Pulled round a bending wheel, this lever wraps 12.7 mm tube into the wheel's groove. It turns on a 12.63 mm screw shoulder, the datum: the wheel's axis lies 70 mm below, with the tube's centreline at radius 38.1 and the rim at 39.5; a link 22 mm wide runs 9.5 mm behind the tube's plane and must stop the lever when its groove is tangent; the screw's head sits 6.4 mm in front, over a 24 mm wave washer 1.6 high. A bend takes 74 N m about the wheel's axis, with at most 250 N at the middle of a push-on grip (28 across, 120 long, bore 14.6, 115 deep) that may see 300 N, stays within 460 mm of that axis and leaves knuckle room above the tube, and the tool, sold 3,000 times a year for damp vans, must show where marks for 45, 90 and reverse 90 degree bends go.

I make shoe and lever one drop forging in 42CrMo4, so no joint carries the pull. The faces, bore, groove and ticks are cut, then it is hardened to 38 HRC and blackened; the bore is reamed to 12.75 mm to allow for that.

The groove, R6.4, lies 31.9 mm below the pivot. The shoe's edge at 29 mm leaves 1.5 mm to the rim and wraps 126 degrees of tube. The 90 degree mark belongs 38.1 mm ahead of zero, so the groove stays straight for 44.5 mm and then eases away. Behind zero it curves round the pivot, so the toe swings clear of the tube. The four ticks, in the order zero, 45, reverse 90 and 90, are all alike and alone wouldn't show which is which, and taking reverse for 45 puts a bend 6 mm out. So 0, 45, R and 90 are stamped above them before hardening, 3 mm high and 0.3 mm deep.

A grip 342 mm out along the lever needs 74/0.342 = 216 N. The lever rises 10 degrees, which leaves at least 60 mm between grip and tube. At 20 x 11.5 mm it sees about 140 MPa under 300 N, even with shallow panels in its faces. An 8 mm hole in the back takes a spring pin that meets the link's flank.

The part in FreeCAD (millimetres):

```python
"""Shoe handle."""

import FreeCAD as App
import Part
from FreeCAD import Vector
from math import atan2, cos, degrees, radians, sin, tan

BEND_R = 38.1
GROOVE_R = 6.4
THICK = 19  # of wheel and shoe
FACE = THICK / 2
TICK_W, TICK_DEEP = 1, 0.3
DRAFT = 5  # of the forgings
INCH = 25.4
PIVOT = dict(head_d=19, head_h=8, key=INCH / 4, d=12.63, length=INCH * 5 / 8, thread=INCH * 3 / 8, pitch=INCH / 16, thread_l=INCH * 5 / 8)
SHOE_BORE = 12.75
PIVOT_WASHER = dict(bore=13, outside=24, thick=1.2, gap=1.6)
SEAT, SPOT_D = PIVOT["length"] - PIVOT_WASHER["gap"] - FACE, 24.6  # their seats on wheel and shoe
BAR_EDGE_R = 2.5
NECK_L, NECK_RATIO, COLLAR_L, TANG_D = 33, 0.68, 3, 16
TANG_L = 115  # inside the grip
BARBS, BARB_PITCH, BARB_R, BARB_H = 3, 20, 3, 0.6  # rings on the tang that keep the grip on
LINK_L = 70
LINK_W = 22
SHOE_EDGE, EDGE_STOCK, BOSS_R = 29, 1, 12
TOE_R, HEEL_X, HEEL_R = 5, 49.5, 7
BACK_SLOPE, CHEEK_SLOPE = 19, 10
SEAT_RUN_OUT = 150  # the washer's seat opens through the cheek at this angle, so that no feather edge is left
LEAD_X, LEAD_R, LEAD_ANGLE = 44.5, 20, 30  # the groove eases off at the heel, so that it can't scrape the tube
SHOE_TICKS = (0, BEND_R * tan(radians(22.5)), BEND_R * (radians(90) - 1), BEND_R)  # zero, 45, reverse, 90
SHOE_TICK_L = 3.5
SHOE_FIGURES = ("0", "45", "R", "90")  # one above each tick, R for reverse
FIGURE_H, FIGURE_FONT, FIGURE_GAP = 3, 4.2, 1  # a font of size 4.2 has figures 3 high
FONT_UNITS, FONT_MIDDLE = 2048, 709  # per font size, and from the baseline to the middle of a line
FONT_WIDTHS = {"0": 1303, "4": 1303, "5": 1303, "9": 1303, "R": 1423}  # with the space around each figure
# Closed contours in font units: (x, y) ends a line, (control x, control y, x, y) ends a curve
FONT = {
    "0": (
        ((495, 1360, 416, 1206), (338, 1053, 338, 745), (338, 438, 416, 284), (495, 131, 651, 131),
         (808, 131, 886, 284), (965, 438, 965, 745), (965, 1053, 886, 1206), (808, 1360, 651, 1360)),
        ((902, 1520, 1034, 1321), (1167, 1123, 1167, 745), (1167, 368, 1034, 169), (902, -29, 651, -29),
         (400, -29, 267, 169), (135, 368, 135, 745), (135, 1123, 267, 1321), (400, 1520, 651, 1520)),
    ),
    "4": (
        ((774, 1317), (264, 520), (774, 520)),
        ((721, 1493), (975, 1493), (975, 520), (1188, 520), (1188, 352), (975, 352),
         (975, 0), (774, 0), (774, 352), (100, 352), (100, 547)),
    ),
    "5": (
        ((221, 1493), (1014, 1493), (1014, 1323), (406, 1323), (406, 957),
         (450, 972, 494, 979), (538, 987, 582, 987), (832, 987, 978, 850), (1124, 713, 1124, 479),
         (1124, 238, 974, 104), (824, -29, 551, -29), (457, -29, 359, -13), (262, 3, 158, 35),
         (158, 238),
         (248, 189, 344, 165), (440, 141, 547, 141), (720, 141, 821, 232), (922, 323, 922, 479),
         (922, 635, 821, 726), (720, 817, 547, 817), (466, 817, 387, 799), (308, 781, 221, 743)),
    ),
    "9": (
        ((225, 215),
         (301, 179, 379, 160), (457, 141, 532, 141), (732, 141, 837, 275), (943, 410, 958, 684),
         (900, 598, 811, 552), (722, 506, 614, 506), (390, 506, 259, 641), (129, 777, 129, 1012),
         (129, 1242, 265, 1381), (401, 1520, 627, 1520), (886, 1520, 1022, 1321), (1159, 1123, 1159, 745),
         (1159, 392, 991, 181), (824, -29, 541, -29), (465, -29, 387, -14), (309, 1, 225, 31)),
        ((763, 664, 842, 757), (922, 850, 922, 1012), (922, 1173, 842, 1266), (763, 1360, 627, 1360),
         (491, 1360, 411, 1266), (332, 1173, 332, 1012), (332, 850, 411, 757), (491, 664, 627, 664)),
    ),
    "R": (
        ((974, 678, 1035, 606), (1097, 534, 1159, 408),
         (1364, 0), (1147, 0), (956, 383),
         (882, 533, 812, 582), (743, 631, 623, 631),
         (403, 631), (403, 0), (201, 0), (201, 1493), (657, 1493),
         (913, 1493, 1039, 1386), (1165, 1279, 1165, 1063), (1165, 922, 1099, 829), (1034, 736, 909, 700)),
        ((403, 1327), (403, 797), (657, 797),
         (803, 797, 877, 864), (952, 932, 952, 1063), (952, 1194, 877, 1260), (803, 1327, 657, 1327)),
    ),
}
LEVER_ANGLE, LEVER_RISE = 10, 1.5
LEVER_L, LEVER_H, LEVER_T, LEVER_EDGE_R = 237, 20, 11.5, 4
THROAT_R, WEB_DROP, WEB_INSET, BLEND_R = 9, 19.5, 0.3, 3
PANEL_FROM, PANEL_TO, PANEL_W = 58, 224, 10.5  # sunken in both faces
PANEL_DEEP, PANEL_R, PANEL_DRAFT = 1.2, 3.5, 15
PIN_D = 8
PIN_DEEP, PIN_SINK_D = 13, 9
PIN_AT = ((LINK_W + PIN_D) / 2, -17)  # it meets the link's flank when the shoe is square
ALONG = Vector(cos(radians(LEVER_ANGLE)), sin(radians(LEVER_ANGLE)), 0)
LEVER = App.Placement(Vector(-LEVER_RISE * ALONG.y, LEVER_RISE * ALONG.x, 0), App.Rotation(Vector(0, 0, 1), LEVER_ANGLE))
LEVER_END = App.Placement(LEVER.multVec(Vector(LEVER_L, 0, 0)), LEVER.Rotation)


def outline(arcs, inset=0, z=0):
    """Arcs (x, y, radius, from angle, to angle) joined by lines; a hollow arc has a negative radius."""
    bends = []
    for x, y, r, start, end in arcs:
        bends.append([
            Vector(x + (r - inset) * cos(radians(a)), y + (r - inset) * sin(radians(a)), z)
            for a in (start, (start + end) / 2, end)
        ])
    edges = []
    for bend, following in zip(bends, bends[1:] + bends[:1]):
        edges.append(Part.Arc(*bend).toShape())
        edges.append(Part.makeLine(bend[2], following[0]))
    return Part.Wire(edges)


def drafted(arcs, height, draft):
    """A solid on an outline at z = 0 that narrows towards its other end."""
    inset = abs(height) * tan(radians(draft))
    return Part.makeLoft([outline(arcs), outline(arcs, inset, height)], True, True)


def handle_end(section):
    """The neck and the round tang that carry a bar on from its end face."""
    large = section.OuterWire
    small = large.scaled(NECK_RATIO, LEVER_END.Base).translated(ALONG * NECK_L)
    neck = Part.makeLoft([large, small], True, True)
    tip = NECK_L + TANG_L
    middle = NECK_L + TANG_L / 2
    half = Part.Face(Part.makePolygon([
        Vector(NECK_L - 2 * COLLAR_L, 0, 0), Vector(tip, 0, 0), Vector(tip - COLLAR_L, TANG_D / 2, 0),
        Vector(NECK_L - COLLAR_L, TANG_D / 2, 0), Vector(NECK_L - 2 * COLLAR_L, 0, 0),
    ]))
    tang = half.revolve(Vector(0, 0, 0), Vector(1, 0, 0), 360)
    rims = [e for e in tang.Edges if len(e.Vertexes) == 1 and e.Length > TANG_D]
    tang = tang.makeFillet(BAR_EDGE_R, rims)
    for i in range(BARBS):
        at = Vector(middle + (i - (BARBS - 1) / 2) * BARB_PITCH, 0, 0)
        tang = tang.fuse(Part.makeTorus(TANG_D / 2 + BARB_H - BARB_R, BARB_R, at, Vector(1, 0, 0)))
    tang.Placement = LEVER_END
    return neck.fuse(tang)


def on_lever(along, across, z=0):
    return LEVER.multVec(Vector(along, across, z))


def shoe_handle_forging():
    """Parted at z = 0; its grooved edge has stock of its own."""
    edge = -SHOE_EDGE - EDGE_STOCK - FACE * tan(radians(DRAFT))
    lever_r = LEVER_H / 2
    start = on_lever(0, 0)
    end = on_lever(LEVER_L + NECK_L, 0)
    web_x = HEEL_X - WEB_INSET
    web = Vector(web_x - lever_r, lever_r - WEB_DROP, 0)
    under = on_lever(0, -lever_r - THROAT_R)
    throat_x = web_x + THROAT_R
    throat_y = under.y + (throat_x - under.x) * tan(radians(LEVER_ANGLE))
    foot = 270 + degrees(atan2(web.y - start.y, web.x - start.x))
    lever = drafted([
        (start.x, start.y, lever_r, LEVER_ANGLE + 90, foot),
        (web.x, web.y, lever_r, foot, 360),
        (throat_x, throat_y, -THROAT_R, 360, LEVER_ANGLE + 270),
        (end.x, end.y, lever_r, LEVER_ANGLE + 270, LEVER_ANGLE + 450),
    ], LEVER_T / 2, DRAFT)
    top = max(lever.Faces, key=lambda f: f.CenterOfMass.z)
    lever = lever.makeFillet(LEVER_EDGE_R, top.Edges)

    back, cheek = radians(BACK_SLOPE), radians(CHEEK_SLOPE)
    toe_y = edge + TOE_R
    toe_x = -(BOSS_R - TOE_R + toe_y * sin(cheek)) / cos(cheek)
    heel_x = HEEL_X - HEEL_R
    heel_y = (BOSS_R - HEEL_R - heel_x * sin(back)) / cos(back)
    shoe = drafted([
        (0, 0, BOSS_R, 90 - BACK_SLOPE, 180 + CHEEK_SLOPE),
        (toe_x, toe_y, TOE_R, 180 + CHEEK_SLOPE, 270),
        (heel_x, edge + HEEL_R, HEEL_R, 270, 360),
        (heel_x, heel_y, HEEL_R, 360, 450 - BACK_SLOPE),
    ], FACE, DRAFT)

    panel_y = PANEL_W / 2 - PANEL_R
    sunken = drafted([
        (PANEL_TO - PANEL_R, panel_y, PANEL_R, 0, 90),
        (PANEL_FROM + PANEL_R, panel_y, PANEL_R, 90, 180),
        (PANEL_FROM + PANEL_R, -panel_y, PANEL_R, 180, 270),
        (PANEL_TO - PANEL_R, -panel_y, PANEL_R, 270, 360),
    ], -PANEL_DEEP, PANEL_DRAFT)
    sunken.Placement = App.Placement(on_lever(0, 0, LEVER_T / 2), LEVER.Rotation)
    beyond = Part.makeBox(2 * NECK_L, 2 * LEVER_H, 2 * THICK)
    beyond.Placement = App.Placement(on_lever(LEVER_L, -LEVER_H, -THICK), LEVER.Rotation)

    forging = lever.cut(beyond).cut(sunken).fuse(shoe).removeSplitter()
    corner = Vector(HEEL_X / 2, BOSS_R / 3, LEVER_T / 2)
    seam = min(forging.Edges, key=lambda e: e.CenterOfMass.distanceToPoint(corner))
    forging = forging.makeFillet(BLEND_R, [seam])
    forging = forging.fuse(forging.mirror(Vector(0, 0, 0), Vector(0, 0, 1))).removeSplitter()
    section = max(forging.Faces, key=lambda f: f.CenterOfMass.x)
    return forging.fuse(handle_end(section)).removeSplitter()


def stamp(text, x, y):
    """The figures of a text, sunk from the shoe's face."""
    scale = FIGURE_FONT / FONT_UNITS
    left = -sum(FONT_WIDTHS[figure] for figure in text) / 2
    wires = []
    for figure in text:
        for contour in FONT[figure]:
            edges = []
            last = contour[-1][-2:]
            for segment in contour:
                numbers = last + segment
                points = [
                    Vector((left + px) * scale, (py - FONT_MIDDLE) * scale, 0)
                    for px, py in zip(numbers[::2], numbers[1::2])
                ]
                if len(points) == 2:
                    edges.append(Part.makeLine(*points))
                else:
                    curve = Part.BezierCurve()
                    curve.setPoles(points)
                    edges.append(curve.toShape())
                last = segment[-2:]
            wires.append(Part.Wire(edges))
        left += FONT_WIDTHS[figure]
    figures = Part.makeFace(wires, "Part::FaceMakerBullseye").extrude(Vector(0, 0, -TICK_DEEP))
    return figures.translated(Vector(x, y, FACE))


below = Part.makeBox(4 * HEEL_X, SHOE_EDGE, 2 * THICK, Vector(-2 * HEEL_X, -2 * SHOE_EDGE, -THICK))

# Behind the zero tick the groove curves round the pivot, so that the toe swings past the tube
toe_r = LINK_L - BEND_R
disc = Part.Face(Part.Wire(Part.makeCircle(GROOVE_R, Vector(0, -toe_r, 0), Vector(1, 0, 0))))
groove = [
    disc.revolve(Vector(0, 0, 0), Vector(0, 0, -1), LEAD_ANGLE),
    disc.extrude(Vector(LEAD_X, 0, 0)),
    disc.translated(Vector(LEAD_X, 0, 0)).revolve(Vector(LEAD_X, LEAD_R - toe_r, 0), Vector(0, 0, 1), LEAD_ANGLE),
]

bore = Part.makeCylinder(SHOE_BORE / 2, 2 * THICK, Vector(0, 0, -THICK))
spot = Part.makeCylinder(SPOT_D / 2, FACE - SEAT, Vector(0, 0, SEAT))
run_out = Part.makeBox(BOSS_R, SPOT_D / 2, FACE)
run_out.Placement = App.Placement(Vector(0, 0, SEAT), App.Rotation(Vector(0, 0, 1), SEAT_RUN_OUT))

handle = shoe_handle_forging().cut(below).cut(groove).cut(bore).cut(spot).cut(run_out).removeSplitter()

tick_y = SHOE_TICK_L - TICK_W / 2
for x in SHOE_TICKS:
    tick = outline([
        (x, -SHOE_EDGE + tick_y, TICK_W / 2, 0, 180),
        (x, -SHOE_EDGE - tick_y, TICK_W / 2, 180, 360),
    ], z=FACE)
    handle = handle.cut(Part.Face(tick).extrude(Vector(0, 0, -TICK_DEEP)))

pin_at = Vector(*PIN_AT, -FACE)
handle = handle.cut(Part.makeCylinder(PIN_D / 2, PIN_DEEP, pin_at))
handle = handle.cut(Part.makeCone(PIN_SINK_D / 2, 0, PIN_SINK_D / 2, pin_at))

# Figures, stamped before hardening
for figure, x in zip(SHOE_FIGURES, SHOE_TICKS):
    handle = handle.cut(stamp(figure, x, -SHOE_EDGE + SHOE_TICK_L + FIGURE_GAP + FIGURE_H / 2))

result = handle
Part.show(result)
```
